The outside connections and the small electrics of a wafer robot gather on one piece at the back of its housing. It stands on the base plate, just inside the rear cover, whose flat is 122 mm wide inside.

Seen from inside the housing, with x from the centre and height from the base, it carries three M20-threaded sockets with a flat on top, 9 mm above their centre, at x = −36, −6 and 24, height 30 mm; a vacuum valve with M3 threads at (−44, 61.5) and (−6, 70.5) and a hose fitting, 13.9 mm across its corners, through at (−25, 66); a vacuum switch with M3 threads at (25, 61.5) and (39, 70.5); and a 96 × 76 mm circuit board with holes at (−43, 130), (43, 138), (43, 186) and (−43, 186). The cover is screwed to it with M4 at x = ±32, height 200, and has a window for the sockets, the fitting and the valve screws' heads, x = ±50 and height 13 to 77. The base has M4 threads at x = −21 and 9, 14 mm in from the cover. 300 are made yearly.

Everything sits on one upright face, so a single bend is enough: a leg 210 mm high and 106 mm wide, and a foot 20 mm deep. It is 2 mm stainless 304 sheet, cut by laser and folded on the brake with a 2 mm inside radius.

The socket holes are 20.4 mm across with a flat at the top, which keeps a socket from turning while its nut is tightened. The hose fitting passes through a 15 mm hole and is carried by the valve behind.

The sheet is too thin for good threads. The board therefore stands on four pressed-in standoffs in 4.2 mm holes, and the cover's M4 screws go into pressed-in nuts in 5.4 mm holes. Both must be the hardened stainless kind made for stainless sheet, as ordinary ones are too soft to bite into 304.

The two foot holes lie between the sockets and are 5.5 mm for M4, so the panel can be shifted to meet the cover before it is tightened.

The model, in build123d:

```python
"""Connector panel. z = 0 is the underside of the 10 mm base plate, so heights here are 10 more than those from the base's top. The cover lies toward +Y."""

import itertools
from build123d import *

CLEAR = {3: 3.4, 4: 4.5, 5: 5.5, 8: 9}
HALF = 112
BASE_T = 10
COVER_T = 1.5
COVER_HOLE = 5.5
INSIDE = HALF - COVER_T
PANEL_W, PANEL_H, PANEL_T, PANEL_FOOT, PANEL_BOLTS, PANEL_TOP_Z = 106, 210, 2, 20, 32, 210
SOCKET_XS = (-6, 24, -36)
SOCKET_Z = 40
SOCKET_THREAD = 20
SOCKET_FLAT = 9
CLINCH_HOLE = 5.4  # self-clinching nut M4
VALVE_X = -25
VALVE_Z = 76
VALVE_BOLTS = [(-19, -4.5), (19, 4.5)]
VACUUM_SWITCH_X = 32
VACUUM_SWITCH_BOLTS = [(-7, -4.5), (7, 4.5)]
BOARD_Z = 163
STANDOFF_HOLE = 4.2
BOARD_HOLES = [(-43, -23), (43, -15), (43, 33), (-43, 33)]  # it fits one way only


def above(points, z):
    return [Pos(x, y, z) for x, y in points]


def broken(section):
    """Radius and height of each corner of a turned section, given as (diameter, height) or (diameter, height, chamfer)."""
    points = [Vector(p[0] / 2, p[1]) for p in section]
    corners = []
    for k, (point, given) in enumerate(zip(points, section)):
        beside = (points[k - 1], points[(k + 1) % len(points)])
        corners += [point + (other - point).normalized() * given[2] for other in beside] if len(given) > 2 else [point]
    return [(p.X, p.Y) for p in corners]


def half_section(section):
    return Face(Wire.make_polygon([(r, 0, z) for r, z in broken(section)]))


def drill(places, d, depth, bore=None, cone=0, tip=0):
    """Holes, plain or with a counterbore (diameter, depth) or a 90 degree countersink."""
    mouth = [(bore[0], 0), (bore[0], -bore[1]), (d, -bore[1])] if bore else [(cone, 0), (d, (d - cone) / 2)] if cone else [(d, 0)]
    with Locations(*places):
        add(Solid.revolve(half_section([(0, 0), *mouth, (d, -depth), (0, -depth - tip)]), 360, Axis.Z), mode=Mode.SUBTRACT)


PANEL_FOOT_HOLES = [((a + b) / 2, INSIDE - PANEL_FOOT + 6) for a, b in itertools.pairwise(sorted(SOCKET_XS))]  # between the sockets
PANEL = Location(Plane((0, INSIDE - PANEL_T, 0), (1, 0, 0), (0, -1, 0)))  # its inner face: x across, y up
VALVE_HOLES = [(VALVE_X + x, VALVE_Z + y) for x, y in VALVE_BOLTS] + [(VACUUM_SWITCH_X + x, VALVE_Z + y) for x, y in VACUUM_SWITCH_BOLTS]
STANDOFFS = [(x, y + BOARD_Z) for x, y in BOARD_HOLES]
CLINCH_NUTS = [(x, PANEL_TOP_Z) for x in (-PANEL_BOLTS, PANEL_BOLTS)]

with BuildPart() as panel:
    with BuildSketch(Plane.YZ):
        with BuildLine():
            FilletPolyline((INSIDE - PANEL_FOOT, BASE_T), (INSIDE, BASE_T), (INSIDE, BASE_T + PANEL_H), radius=2 * PANEL_T)
            offset(amount=PANEL_T, side=Side.LEFT)
        make_face()
    extrude(amount=PANEL_W / 2, both=True)
    drill(above(PANEL_FOOT_HOLES, BASE_T + PANEL_T), COVER_HOLE, PANEL_T)
    with BuildSketch(Plane(PANEL)):
        with Locations(*[(x, SOCKET_Z) for x in SOCKET_XS]):
            Circle(SOCKET_THREAD / 2 + 0.2)
            with Locations((0, SOCKET_FLAT + 0.2)):  # the flat keeps each socket from turning
                Rectangle(SOCKET_THREAD, 2, align=(Align.CENTER, Align.MIN), mode=Mode.SUBTRACT)
        with Locations((VALVE_X, VALVE_Z)):
            Circle(7.5)
    extrude(amount=-PANEL_T, mode=Mode.SUBTRACT)
    drill([PANEL * place for place in above(VALVE_HOLES, 0)], CLEAR[3], PANEL_T)
    drill([PANEL * place for place in above(STANDOFFS, 0)], STANDOFF_HOLE, PANEL_T)
    drill([PANEL * place for place in above(CLINCH_NUTS, 0)], CLINCH_HOLE, PANEL_T)

result = panel.part
```
